Design the friction disc of a small holding brake that must hold at least 0.9 Nm with the power off. Springs press it with 80 N between two flat steel rings, each with a 15 mm bore and 47.2 mm outside; when the brake is released, 0.2 mm of the 2.7 mm between the rings has to be free. It slides on a steel hub with twelve teeth, 11.5 mm in diameter at the root and 14 mm at the tip, 2.02 mm wide at the root and 1.1 mm at the tip. The hub turns at 3000 rpm with the brake released, and the held shaft may have only about a degree of play. Three posts stand round the disc, their inner sides 18.5 mm from the axis. It runs dry at up to 100 °C, 10,000 pieces a year.

With 80 N on two faces, torque depends on friction and radius. The disc is a pressed and cured phenolic lining with a friction of 0.4 or more. Its faces lie as far out as the posts allow: 30.5 to 36.5 mm diameter, 0.25 mm clear of them. That holds 80 × 0.4 × 2 × 0.01675 m = 1.07 Nm at only 0.25 MPa.

The faces are turned to 2.5 mm, since this thickness sets the free gap. Inside 30.5 mm both sides are relieved by 0.3 mm, so only the outer ring touches and the mean radius is certain.

The teeth are broached, with about 0.04 mm of play on each flank. As pressed, they would not hold the shaft's play. The web there is 1.9 mm thick, and if all twelve teeth share the load they see about 8 MPa.

The model, in CadQuery:

```python
"""Brake disc. stock lies on the two friction faces."""

import cadquery as cq

DISC_D, DISC_T, LINING_D = 36.5, 2.5, 30.5
SPLINES = 12
SPLINE_ROOT_D, SPLINE_TIP_D = 11.5, 14
SPLINE_ROOT_W, SPLINE_TIP_W = 2.1, 1.1  # the first is taken 0.2 inside the root circle, where the hub's teeth are 2.02 wide
SPLINE_PLAY = 0.04  # on each flank: 0.7 degree of backlash; the moving steel ring's play on the posts adds 0.3


def spline_cutter(height, play=0):
    root, tip = SPLINE_ROOT_D / 2 - 0.2, SPLINE_TIP_D / 2 + 4 * play
    root_w, tip_w = SPLINE_ROOT_W / 2 + play, SPLINE_TIP_W / 2 - play / 3
    tooth = (
        cq.Workplane("XY")
        .polyline([(root, -root_w), (tip, -tip_w), (tip, tip_w), (root, root_w)])
        .close()
        .extrude(height)
        .edges("|Z and >X")
        .fillet(0.3)
    )
    cutter = cq.Workplane("XY").circle(SPLINE_ROOT_D / 2 + 3 * play).extrude(height)
    for i in range(SPLINES):
        cutter = cutter.union(tooth.rotate((0, 0, 0), (0, 0, 1), i * 360 / SPLINES))
    return cutter


stock = 0
play = SPLINE_PLAY

relief, rim, lining = 0.3, DISC_D / 2, LINING_D / 2
friction = (
    cq.Workplane("XZ")
    .polyline([
        (0, relief), (lining - relief, relief), (lining + stock, -stock), (rim, -stock),
        (rim - 0.06, DISC_T + stock), (lining + stock, DISC_T + stock), (lining - relief, DISC_T - relief), (0, DISC_T - relief)])
    .close()
    .revolve(360, (0, 0), (0, 1))
    .cut(spline_cutter(DISC_T, play))
)

result = friction
```
